Design the round cap that keeps a toy drone's folding arm on its pivot. It is seen from above, and it must not turn when the arm does.

Datum: the hinge axis at the arm's middle plane, z up.
- The arm's eye is 21 mm across and its top face lies at z = 4, where its bore opens to 9.6 mm. It swings 85°.
- The fixed pivot is 9 mm across and ends at z = 4. Its top has a socket, 5.76 mm round with two flats 3.96 mm apart at the mouth. It narrows by 1° a side, to 5.66 and 3.86 mm at its floor, z = 1.2.
- A 1.7 mm screw comes up through that floor and reaches z = 5.1.
- A spring under the arm pushes it up with as much as 7 N, about 8 mm off the axis. The cap has to take this without binding.
- A propeller sweeps above, so stay below z = 20.
- On the craft's side of the eye lies a fixed cover, its top at z = 4.05 and its edge 10.95 mm from the axis. It is dropped in from above, after the cap.
- Two per craft make 200,000 a year.

The swinging arm rubs on the cap and could work its screw loose, so the cap is keyed to the pivot and not to the arm. A stem with two flats, 3.9 mm across at its root and 3.7 mm at its end, stands on the socket's floor. Each flat has 0.09 mm of room, so the cap can turn by less than 3° either way. The screw from below bites in a 1.3 mm pilot hole in the stem, and the top stays clean.

ABS, injection moulded, gives a good visible face. The shell is 21.5 mm across, just wider than the eye, with 1.1 mm walls and a 1.2 mm rounded edge.

The fixed cover sets that size. A 22 mm rim would overlap the cover's edge by 0.05 mm, and a cover dropped in after the cap would catch on it; at 21.5 mm the cap clears it by 0.2 mm.

Under the 1.1 mm top the ring's root is 1.1 mm thick and a solid stem's would be 3.9 by 5.7 mm, where about 0.7 mm would leave no mark. So the pilot hole runs right up to the stem's root, at z = 7.4, which still leaves walls of up to 2.2 mm round it. Sinks would still show on a glossy top, so it has a spark-eroded texture of about Ra 3 µm to hide them. The texture ends at the rounded edge, because the skirt's 1° of draft is too little to draw it without scuffs.

Only one surface should meet the arm. An inner ring, about 12 mm across, ends at z = 4.03, so the spring presses the arm against it near the axis, where friction has a short lever. The outer skirt ends at z = 4.25 and stays clear. The top is at z = 8.5.

Everything draws along the axis, with the parting at the skirt's rim.

CAD program (CadQuery, mm):

```python
"""Hinge cap."""

import math
import cadquery as cq

FRAME_WALL = 1.1
DRAFT = 1.0
PLAY = 0.25
PILOT = 1.3
ARM_HALF_HIGH = 4.0
PIVOT_SLEEVE_D = 11.4
CAP_D, CAP_RIM, CAP_TOP, CAP_KEY, CAP_SEAT = 21.5, ARM_HALF_HIGH + PLAY, 8.5, (5.6, 3.8), 1.2

ceiling = CAP_TOP - FRAME_WALL
ring_end = ARM_HALF_HIGH + 0.03


def cap_key(plane, grow):
    """Draws a round with two flats, grown on every side."""
    r, y = CAP_KEY[0] / 2 + grow, CAP_KEY[1] / 2 + grow
    x = math.sqrt(r**2 - y**2)
    return (
        plane.moveTo(-x, -y)
        .lineTo(x, -y)
        .threePointArc((r, 0), (x, y))
        .lineTo(-x, y)
        .threePointArc((-r, 0), (-x, -y))
        .close()
    )


# the top face is spark-eroded, to hide sinks
cap = (
    cq.Workplane("XY", origin=(0, 0, CAP_RIM))
    .circle(CAP_D / 2)
    .extrude(CAP_TOP - CAP_RIM, taper=DRAFT)
    .faces(">Z").edges().fillet(1.2)
)
hollow = (
    cq.Workplane("XY", origin=(0, 0, CAP_RIM))
    .circle(CAP_D / 2 - FRAME_WALL)
    .extrude(ceiling - CAP_RIM, taper=DRAFT)
    .faces(">Z").edges().fillet(0.4)
)
cap = cap.cut(hollow)

# the spring presses the arm up against this ring
down = cq.Plane(origin=(0, 0, ceiling), xDir=(1, 0, 0), normal=(0, 0, -1))
ring = (
    cq.Workplane(down)
    .circle((PIVOT_SLEEVE_D + 0.6) / 2)
    .extrude(ceiling - ring_end, taper=DRAFT)
)
bore = (
    cq.Workplane("XY", origin=(0, 0, ring_end))
    .circle((PIVOT_SLEEVE_D - 1.5) / 2)
    .extrude(ceiling - ring_end, taper=DRAFT)
)
cap = cap.union(ring).cut(bore)

stem = cap_key(cq.Workplane(down), 0.05).extrude(ceiling - CAP_SEAT, taper=DRAFT)
# cores the stem right up to its root
pilot = (
    cq.Workplane("XY", origin=(0, 0, CAP_SEAT))
    .circle(PILOT / 2)
    .extrude(ceiling - CAP_SEAT)
)
cap = cap.union(stem).cut(pilot)

result = cap
```
